At its two after corners an acrylic radome, 5.5 mm thick, turns through a round of 104.5 mm inside radius, and the edge there must be held down as closely as along the walls. The corner's axis leans 26 degrees from upright over a flat polypropylene roof. Each corner takes two 4.8 x 19 mm tapping screws, 18 degrees to either side of the upright plane in which the axis leans, square to the axis and with their heads 26 mm above the roof. Every screw gets its own support, and each may be loaded with 50 N by the wind. It all stands in sun and salt air. Twenty-four supports are needed a year, four to a boat.

A round post touches the inside of a round corner whichever way it is turned, so I need no curved bar. It is 45 mm polypropylene rod, welded to the roof.

The foot is sawn at 26 degrees, so the post stands along the corner's lean and its side lies against the dome. It is 45 mm long on its axis, and about 11 mm longer on the outer side.

The screw's pilot is 16 mm up the axis from the foot. With the lean, that brings the head to 26 mm above the roof. One post needs its hole 18 degrees to the left, the other to the right. I drill both in every post, so a single part serves all four places. The holes are 3.8 mm and 15 mm deep, for 13.5 mm of screw. They draw together toward the centre but do not meet.

CAD program (CadQuery, mm):

```python
"""Back post, from the middle of its foot on the roof: z up its leaning axis, x toward its longer side."""

import math
import cadquery as cq

ROOT = 0.02  # gap between the post's side and the dome
RADOME_SPREAD = 23.2
RADOME_LEAN = 13
RADOME_BACK_LEAN = 17
CORNER_POST, CORNER_POST_SCREW, CORNER_SCREWS = (45, 45), 16, 18  # a round post takes each screw in a corner, so many degrees round it
SIDES = (1, -1)


def tan(degrees):
    return math.tan(math.radians(degrees))


def unit(degrees):
    return math.cos(math.radians(degrees)), math.sin(math.radians(degrees))


UPRIGHT = cq.Vector(0, 0, 1)


def wall(heading, lean):
    """The way that a wall of the radome faces."""
    return cq.Vector(*unit(heading), 0) + UPRIGHT * tan(lean)


# the corner runs along both of its walls
corner = wall(-RADOME_SPREAD, RADOME_LEAN).cross(wall(90, RADOME_BACK_LEAN))
slope = math.tan(corner.getAngle(UPRIGHT))

diameter, long = CORNER_POST

# side view of the post, with its foot cut to the roof
side_view = (
    cq.Workplane("XZ")
    .polyline([
        (-diameter, diameter * slope),
        (diameter, -diameter * slope),
        (diameter, 2 * long),
        (-diameter, 2 * long),
    ])
    .close()
    .extrude(diameter, both=True)
)
post = (
    cq.Workplane("XY", origin=(0, 0, -long))
    .circle(diameter / 2)
    .extrude(2 * long)
    .intersect(side_view)
)

screw_hole = (
    cq.Workplane("YZ", origin=(diameter / 2 + ROOT, 0, CORNER_POST_SCREW))
    .circle(3.8 / 2)
    .extrude(-15)
)
for side in SIDES:
    post = post.cut(screw_hole.rotate((0, 0, 0), (0, 0, 1), side * CORNER_SCREWS))

result = post
```
